Each motor of a racing quadcopter has a spinning bell, and this part joins its magnets to its aluminium cap and closes the magnetic circuit behind them, at up to 34,000 rpm. From the cap's shoulder downward, a pressed and bonded spigot 25.86 mm across takes the first 1.5 mm and fourteen magnets take the next 7 mm, each 0.39 g, with backs on a 25.74 mm circle about 4.7 mm wide; the cap is 28 mm across, and the fixed base below, 28.4 mm across, begins 8.9 mm from the shoulder. It runs outdoors without seals, and 12,000 are needed a year.

The ring must carry flux, so aluminium is out and a low-carbon steel is right. 11SMnPb30 is magnetic and cuts fast, which matters at 12,000 a year. It is turned and bored from tube in one chucking, so bore and outside run true, then blackened and left dry. Black oxide alone hardly stops rust, and oil would be flung off at this speed, onto a polycarbonate propeller and arm cover that it may craze. So the ring's bare steel gets a thin coat of clear lacquer once the magnets are bonded, before the bell is balanced.

The bore is 25.8 mm, a 0.06 mm press on the spigot. The outside is 28 mm, flush with the cap, which leaves a 1.1 mm wall. Half of each magnet's flux, from 2.35 mm of its width, turns into that wall. At 0.85 T this gives about 1.8 T, close to saturation, so I would not go thinner.

At full speed the magnets pull outward with about 840 N in all. That is 840 / 2π = 134 N of hoop tension, or 17 MPa over 7 mm of height. The ring's own mass adds about 18 MPa. The press adds the most: 0.06 / 25.8 is a stretch of 0.23%, or 490 MPa if the ring took it all. The spigot's aluminium wall, 1 mm thick, takes about three quarters of it, which leaves the ring about 120 MPa, and more at the cap's spokes. The sum of about 155 MPa is under half the yield of cold-drawn 11SMnPb30, near 375 MPa, and a stretch that ends at 0.23% cannot burst so ductile a steel. The length of 8.5 mm covers spigot and magnets and clears the base by 0.4 mm. A 0.15 mm chamfer starts the press fit.

The part in build123d (millimetres):

```python
"""Flux ring. The cap's shoulder is at z = 12.9, the ring's upper end; z = 0 is the underside of the motor's fixed base."""

from build123d import *

RING_R, RING_BORE_R, RING_Z, RING_H = 14, 12.9, 4.4, 8.5
CAP_Z = RING_Z + RING_H


def turned(profile):
    """A solid of revolution about z from (radius, z) points."""
    with BuildPart() as body:
        with BuildSketch(Plane.XZ):
            Polygon(*profile, align=None)
        revolve(axis=Axis.Z)
    return body.part


def ring_profile():
    return [(RING_BORE_R, RING_Z), (RING_R - 0.2, RING_Z), (RING_R, RING_Z + 0.2), (RING_R, CAP_Z), (RING_BORE_R + 0.15, CAP_Z), (RING_BORE_R, CAP_Z - 0.15)]


with BuildPart() as ring:
    add(turned(ring_profile()))

result = ring.part
```
